This pin joins the parts that pitch the working head of a concrete screed. It spans two fixed 8 mm cheeks, 122 mm apart inside, with 20 mm reamed holes. Between them sit either two hydraulic cylinder eyes side by side, each 60.5 mm wide, or a 118 mm boss with a flanged bush at each end; all have 20 mm bores and must swing by up to 8° either way without being squeezed. Each cylinder pulls with up to 15.5 kN in work and 19 kN if it stalls at full pressure; pushing, it only lifts the machine's own weight, which takes less. Rain and slurry reach the joint, and it must come apart for service. One machine uses two, which makes 100 a year.

The bores fix the diameter at 20 mm, so strength has to come from the steel. If the eyes bear evenly, bending at mid-span is 15.5 kN × 34.5 mm = 0.53 kN·m, or 690 MPa. 42CrMo4, hardened and tempered, yields at about 750 MPa. At the stalled 19 kN the same sum gives about 850 MPa, so this case must be tested before full pressure is allowed.

The pin is turned from 25 mm hexagon bar, which leaves a head for the spanner. The shank is 19.93 mm for an easy sliding fit. It is 137.6 mm long against 138 mm over the cheeks: an M16 lock nut nips the cheeks by 0.4 mm, then seats on the shoulder and leaves the eyes free. A 4 mm relief behind the thread lets the nut run up to that shoulder. Zinc plating protects it from the wet.

The model, in build123d:

```python
"""Lift pin."""

import math
from build123d import *

TUBE = 100
CHEEK_T = 8
CHEEK_GAP = 68
ARM_T = 6
ARM_GAP = 45
PIN_D, BIG_PIN_D, PIN_PLAY, END_PLAY = 16, 20, 0.07, 0.5
HEAD_HUB_HALF = 21
SLEEVE_END = 73
STEER_FORK = (16, 36)
YOKE_CHEEK_T = 8
YOKE_GAP = 122
HORN_T = 10
LUG_T = 8
LUG_GAP = 41.5
PITCH = {6: 1, 8: 1.25, 10: 1.5, 12: 1.75, 16: 2, 20: 2.5}


def polar(radius, angle, about=(0, 0)):
    return about[0] + radius * math.cos(math.radians(angle)), about[1] + radius * math.sin(math.radians(angle))


def heading(a, b):
    return math.degrees(math.atan2(b[1] - a[1], b[0] - a[0]))


def wrap(circles):
    """The outline that runs anticlockwise round circles (x, y, r): r is 0 at a corner and negative in a hollow."""
    ways = [heading(a, b) + math.degrees(math.asin((a[2] - b[2]) / math.dist(a[:2], b[:2]))) - 90 for a, b in zip(circles, circles[1:] + circles[:1])]
    edges = []
    for k, circle in enumerate(circles):
        after, r = circles[(k + 1) % len(circles)], circle[2]
        if r:
            sweep = (ways[k] - ways[k - 1]) % 360 - 360 * (r < 0)
            edges.append(Edge.make_three_point_arc(*(polar(r, ways[k - 1] + sweep * f, circle) for f in (0, 0.5, 1))))
        edges.append(Edge.make_line(polar(r, ways[k], circle), polar(after[2], ways[k], after)))
    return Face(Wire(edges))


def contour(points):
    """The outline through corners (x, y) or (x, y, radius)."""
    if sum(a[0] * b[1] - b[0] * a[1] for a, b in zip(points, points[1:] + points[:1])) < 0:
        points = points[::-1]
    circles = []
    for before, point, after in zip(points[-1:] + points, points, points[1:] + points[:1]):
        turn = (heading(point, after) - heading(before, point) + 180) % 360 - 180
        r = math.copysign(point[2], turn) if len(point) > 2 else 0
        circles.append((*polar(r / math.cos(math.radians(turn / 2)), heading(before, point) + turn / 2 + 90, point), r))
    return wrap(circles)


def half_section(points):
    """A turned piece's profile from (diameter, z)."""
    return Plane.XZ * contour([(p[0] / 2, *p[1:]) for p in points])


PINS = {  # shank, grip, thread, head across flats
    "pivot": (PIN_D, CHEEK_GAP + 2 * CHEEK_T, 12, 22),
    "rod": (PIN_D, ARM_GAP + 2 * ARM_T, 12, 22),
    "blade": (PIN_D, LUG_GAP + 2 * LUG_T + END_PLAY, 12, 22),
    "steer": (PIN_D, STEER_FORK[1], 12, 22),
    "lift": (BIG_PIN_D, YOKE_GAP + 2 * YOKE_CHEEK_T, 16, 25),
    "hitch": (BIG_PIN_D, TUBE + 2 * HORN_T, 16, 25),
    "axle": (BIG_PIN_D, HEAD_HUB_HALF + SLEEVE_END, 16, 25),
}
PIN_HEAD, PIN_RELIEF, PIN_SHORT = 8, 4, 0.4


def pin_thread(kind):
    """Where a pin's shank ends, and its thread begins and ends, below its head."""
    shank, grip, thread, flats = PINS[kind]
    end = grip - {"blade": 0, "axle": 1}.get(kind, PIN_SHORT)  # the blade's lugs slide on their pins; an axle clamps its bearings
    return end, end + PIN_RELIEF, math.floor(grip) + thread + 10


kind = "lift"

shank, grip, thread, flats = PINS[kind]
d, (end, first, tip), root = shank - (0.03 if kind == "axle" else PIN_PLAY), pin_thread(kind), thread - 1.4 * PITCH[thread]
with BuildPart() as part:
    with BuildSketch():
        RegularPolygon(flats / 2, 6, major_radius=False)
    extrude(amount=PIN_HEAD)
    revolve(half_section([(0, 0), (flats + 9, 0), (flats + 9, PIN_HEAD - 3), (flats - 1, PIN_HEAD), (0, PIN_HEAD)]), Axis.Z, mode=Mode.INTERSECT)
    revolve(half_section([(0, 0), (d, 0), (d, 0.6 - end), (d - 1.2, -end), (root, -end), (root, -first), (thread, -first), (thread, 1.5 - tip), (thread - 3, -tip), (0, -tip)]), Axis.Z)

result = part.part
```
